The bowl is the chamber in which a centrifuge's buckets fly round. It catches spills and backs up the burst protection. Datum: rotor axis, heights from the bench.

- Swung buckets reach radius 143.2 at z 167 to 175; keep 5 mm clear. Resting ones reach down to z 97.
- The rotor's rim tops out at z 194; the wall must stand higher.
- Deck above: a 290 mm opening, z 187.5 to 190.5. A rubber seal in it fits a neck 282 across and centres the bowl.
- Four pillars at radius 85.7, on the diagonals, tops at z 89, M4. Thread locker holds the screws and seals them against spills.
- Motor, 80 across, comes up through the floor and sways 4.5 mm; a rubber boot closes a 104 mm hole.
- A steel band, z 140 to 185, is welded round the outside. It has a 9 mm hole over each of the bowl's air holes.
- Air leaves at the rear, between -52° and 32° from straight back, z 152 to 176; about 300 mm².
- Blood, ethanol.
- 3,000 a year.

The buckets need a wider chamber than the deck's opening lets through, so the bowl has to neck in. Spinning 1 mm DC01 over a split mandrel forms that in one piece without a seam to leak. Powder coating protects it from blood and cleaner.

Inside it is 298 across, which leaves 5.8 mm beyond the buckets. From z 179 the wall slopes in at 45° to a neck 280 inside and 282 outside. The neck ends at 194.8, just above the rotor's rim. The floor runs into the wall with a 35 mm radius, easy to spin and to wipe.

Holes are drilled after spinning. Eight of 7 mm at z 158 give 308 mm² for the air and lie below the ends of the swung buckets. The four fixing holes are 5 mm for M4 screws, so the seal can centre the bowl before they are tightened.

Burst strength rests mainly on the band and must be tested.

The model, in OpenSCAD:

```openscad
// Bowl.

$fn = 96;

BOWL_R = 149;
BOWL_T = 1;
BOWL_Z = 89;
BOWL_TOP = 194.8;
BOWL_BLEND = 35;
BOWL_HOLE = 52;
BOWL_FIXING = 5;  // with play: the screws are tightened last, once the gasket has centred the bowl
NECK_R = 140;  // the bowl narrows and rises through the deck, past the rotor's rim
SHOULDER_Z = 179;
AIR_HOLES = [for (k = [0:7]) 18.8 - 9.4 * k];
AIR_Z = 158;
AIR_D = 7;
MOTOR_PLATE_R = 80;
SWAY = 1.7;  // the pillars stop the swaying plate before a bucket can reach the bowl
PILLAR_FLATS = 8;
PILLAR_TURNS = [45, 135, 225, 315];
PILLAR_R = MOTOR_PLATE_R + SWAY + PILLAR_FLATS / 2;
PILLARS = [for (a = PILLAR_TURNS) PILLAR_R * [cos(a), sin(a)]];

BOWL_FN = 192;  // facets round the bowl
SAG = 0.02;  // of the facets in the profile's arcs
eps = 0.01;

function xy(p) = [p[0], p[1]];
function unit(v) = v / norm(v);

// The arc of radius r that rounds corner p, between its neighbours a and b.
function arc(a, p, b, r) =
    let (
        u = unit(p - a),
        v = unit(b - p),
        turn = atan2(cross(u, v), u * v),
        side = sign(turn),
        heading = atan2(u[1], u[0]),
        centre = p - u * r * tan(abs(turn) / 2) + side * r * [-u[1], u[0]],
        n = ceil(abs(turn) / (2 * acos(1 - SAG / r)))
    )
    [for (k = [0:n])
        let (d = heading + turn * k / n)
        centre + side * r * [sin(d), -cos(d)]];

// A face through corners [x, y], or [x, y, radius] where one is rounded.
module outline(points) {
    n = len(points);
    polygon([for (i = [0:n - 1])
        let (p = points[i])
        each len(p) == 3
            ? arc(xy(points[(i + n - 1) % n]), xy(p), xy(points[(i + 1) % n]), p[2])
            : [p]]);
}

module post(at, z0, z1, d) {
    translate([at[0], at[1], z0])
        cylinder(h = z1 - z0, d = d);
}

// Corners of the bowl's inside, or of the face that lies so far outside it.
function bowl_profile(out = 0, top = BOWL_TOP) =
    let (
        z = BOWL_Z + BOWL_T - out,
        shoulder = SHOULDER_Z + out * tan(22.5)
    )
    [
        [0, z],
        [BOWL_R + out, z, BOWL_BLEND + out],
        [BOWL_R + out, shoulder, 4 + out],
        [NECK_R + out, shoulder + BOWL_R - NECK_R, 5 - out],
        [NECK_R + out, top],
        [0, top]
    ];

module air_holes(d) {
    for (a = AIR_HOLES)
        rotate([0, 0, a])
            translate([140, 0, AIR_Z])
                rotate([0, 90, 0])
                    cylinder(h = 15, d = d);
}

difference() {
    rotate_extrude($fn = BOWL_FN)
        difference() {
            outline(bowl_profile(BOWL_T));
            outline(bowl_profile(top = BOWL_TOP + eps));
        }
    post([0, 0], 80, 95, 2 * BOWL_HOLE, $fn = BOWL_FN);
    for (at = PILLARS)
        post(at, 80, 95, BOWL_FIXING);
    air_holes(AIR_D);
}
```
